A robot arm's base is to stand on a pedestal whose bolt circle doesn't match it. This part joins the two. Positions are from the centre of its top face.

- Above: the base's flat foot, Ø158, with a connector box of 167 × 46 mm across it, lengthwise from 0° to 180°. The box's corners reach 86 mm from the centre. Four M8 × 20 screws come down at radius 66 mm, at 45°, 135°, 225° and 315°, and reach 8.4 mm below the foot.
- Two Ø6 × 16 dowels locate the base at radius 68 mm, at 90° and 270°. They stand 8 mm proud.
- Below: a flat pedestal top, 180 mm across. Four M10 bolts come up at radius 45 mm, at 0°, 90°, 180° and 270°. Nothing but the dowels may stand above the top face.
- Load: 250 N·m of overturning in any direction.
- Polishing dust and splashes.
- 500 a year.

Both sets of bolts need threads in this part, since neither side leaves room for nuts. Mild steel S235 gives strong threads at low cost, and its weight does no harm at the foot of the arm.

The plate is 12 mm thick. That gives the M10 bolts 1.2 diameters of thread, takes the 8.4 mm of M8 screw, and leaves 4 mm under the blind dowel holes. Tilting about the plate's edge, 250 N·m pulls the most loaded M10 bolt with 250 × 0.135 / 0.0364 = 0.93 kN, which is little for that size.

At Ø180 it supports the whole foot and ends flush with the pedestal's edge. A round blank is laser cut, and a lathe takes 0.5 mm chamfers off both rims. The holes are drilled in a jig, so that dowels and threads keep their places to one another. Paint keeps rust off; the fits are masked.

The part in OpenSCAD (millimetres):

```openscad
// Mounting plate. The origin is the centre of its underside; the top face lies at z = 12.

$fn = 96;
eps = 0.01;

PLATE_D = 180;
PLATE_T = 12;
PLATE_PCD = 90;
PLATE_EDGE = 0.5;
BASE_PCD = 132;
PIN_POCKET = [18, 10, 68];  // the third is the dowels' radius from the centre; the first two size pockets in the base and aren't used here

module circle_of(r, count, z = 0, start = 0)
    for (k = [0 : count - 1])
        rotate([0, 0, start + 360 * k / count])
            translate([r, 0, z])
                children();

// Half section about z, with both outer corners chamfered.
module section(d, t, edge)
    polygon([
        [0, 0],
        [d / 2 - edge, 0],
        [d / 2, edge],
        [d / 2, t - edge],
        [d / 2 - edge, t],
        [0, t]
    ]);

// Goes down from its origin.
module bore(d, depth)
    translate([0, 0, -depth])
        cylinder(d = d, h = depth + eps);

module base_bolt_places(z)
    circle_of(BASE_PCD / 2, 4, z, 45) children();

module base_pin_places(z)
    circle_of(PIN_POCKET[2], 2, z, 90) children();

module plate_holes() {
    base_bolt_places(PLATE_T) bore(8, PLATE_T + 2.5);
    base_pin_places(PLATE_T) bore(6, 8);
    circle_of(PLATE_PCD / 2, 4, PLATE_T) bore(10, PLATE_T + 3);  // for the pedestal's bolts
}

difference() {
    rotate_extrude($fn = 360) section(PLATE_D, PLATE_T, PLATE_EDGE);
    plate_holes();
}
```
